The shoulder straps of a 7.7 kg worn unit need something soft on the wearer's side. If the hip belt is slack, each strap carries half of it, 38 N.

The strap pad is fabric, 44 mm wide. Starting at the back, its inner face runs 26 mm straight up, then a quarter turn at radius 100, 35 mm straight, another quarter turn at radius 100, and 14 mm straight down the chest. Its first 34 mm are sewn to the back panel, and that seam must stay thin. Edge binding is sewn 1 mm in from the pad's edge all round. Your piece lies on the inner face. It has to work over a shirt, for a whole shift. We need 40 a year, one shape for left and right.

Cushioning that bends freely over the shoulder points to foam, glued to the pad. Six millimetres is thin enough to cut flat and lay round the 100 mm curve. At 38 N over 100 mm of a 40 mm wide strip the pressure is about 9.5 kPa.

The strip is 40 mm wide, 2 mm inside the pad on each side, so it stays clear of the edge binding's stitches. It starts 50 mm along from the rear end, well past the 34 mm seam, which therefore stays two fabrics thick. At the chest it stops 2 mm short of the pad's end.

Because the foam lies inside the curve, its flat length is worked at radius 97, the middle of its thickness. That makes it 328 mm long. The corners are rounded to 12 mm, so there is no point to peel. The shape is symmetrical and fits either shoulder.

CAD program (CadQuery, mm):

```python
"""Shoulder lining, drawn as it lies on the pad.

The origin is at the pad's rear end, midway across its inner face; x runs up the back and z toward the wearer.
"""

import math
import cadquery as cq

FACING = 4
LINING = 6
PADDING, LINING_INSET = FACING + LINING, 2
TORSO = [(73, 85, 90), (60, 70, 90)]
SHOULDER_W = 44
SHOULDER_RISE = 26
SHOULDER_R = 100
SHOULDER_FALL = 14

TORSO_DEEP = TORSO[0][1] + TORSO[1][0] + TORSO[1][1] + 2 * PADDING

START = 50  # along the flat strip; it stops short of the seam on the back
CORNER = 12
HALF_W = SHOULDER_W / 2 - LINING_INSET
INNER_R = SHOULDER_R - LINING
MIDDLE_R = SHOULDER_R - LINING / 2  # lengths are kept at mid-thickness
UPPER_Z = TORSO_DEEP - SHOULDER_R  # centre height of the upper roll


def roll_angle(a):
    """How far round the lower roll the flat strip's length a lies."""
    return (a - SHOULDER_RISE) / MIDDLE_R


def on_roll(radius, angle, centre_z=SHOULDER_R):
    return SHOULDER_RISE + radius * math.sin(angle), centre_z - radius * math.cos(angle)


# The full-width strip, from the end of the lower corners to the end of the upper roll
begin = roll_angle(START + CORNER)
halfway = (begin + math.pi / 2) / 2
strip = (
    cq.Workplane("XZ")
    .moveTo(*on_roll(SHOULDER_R, begin))
    .threePointArc(on_roll(SHOULDER_R, halfway), (SHOULDER_RISE + SHOULDER_R, SHOULDER_R))
    .lineTo(SHOULDER_RISE + SHOULDER_R, UPPER_Z)
    .threePointArc(on_roll(SHOULDER_R, 0.75 * math.pi, UPPER_Z), (SHOULDER_RISE, TORSO_DEEP))
    .lineTo(SHOULDER_RISE, TORSO_DEEP - LINING)
    .threePointArc(on_roll(INNER_R, 0.75 * math.pi, UPPER_Z), (SHOULDER_RISE + INNER_R, UPPER_Z))
    .lineTo(SHOULDER_RISE + INNER_R, SHOULDER_R)
    .threePointArc(on_roll(INNER_R, halfway), on_roll(INNER_R, begin))
    .close()
    .extrude(HALF_W, both=True)
)

# The flat end over the shoulder, its whole length taken up by the rounded corners
tip_x = SHOULDER_RISE - (SHOULDER_FALL - LINING_INSET)
bend = CORNER * math.sqrt(0.5)
front = (
    cq.Workplane("XY", origin=(0, 0, TORSO_DEEP - LINING))
    .moveTo(SHOULDER_RISE, -HALF_W)
    .threePointArc((SHOULDER_RISE - bend, CORNER - HALF_W - bend), (tip_x, CORNER - HALF_W))
    .lineTo(tip_x, HALF_W - CORNER)
    .threePointArc((SHOULDER_RISE - bend, HALF_W - CORNER + bend), (SHOULDER_RISE, HALF_W))
    .close()
    .extrude(LINING)
)


def rear_section(depth, count=12):
    """The rounded rear end, projected from the roll's axis onto a level plane depth below it."""
    corner = []
    for k in range(count + 1):
        turn = math.pi / 2 * k / count
        a = START + CORNER - CORNER * math.sin(turn)
        corner.append((depth * math.tan(roll_angle(a)), HALF_W - CORNER + CORNER * math.cos(turn)))
    other = [(x, -y) for x, y in reversed(corner)]
    steps = list(range(count + 1))
    return (
        cq.Workplane("XY", origin=(SHOULDER_RISE, 0, SHOULDER_R - depth))
        .spline(corner, parameters=steps)
        .lineTo(*other[0])
        .spline(other, parameters=steps)
        .close()
        .val()
    )


# The rear end, with edges square to the rolled faces
rear = (
    cq.Workplane("XZ", origin=(SHOULDER_RISE, 0, SHOULDER_R))
    .circle(SHOULDER_R)
    .circle(INNER_R)
    .extrude(HALF_W + 2, both=True)
    .intersect(cq.Workplane(obj=cq.Solid.makeLoft([rear_section(80), rear_section(105)], True)))
)

result = strip.union(front).union(rear)
```
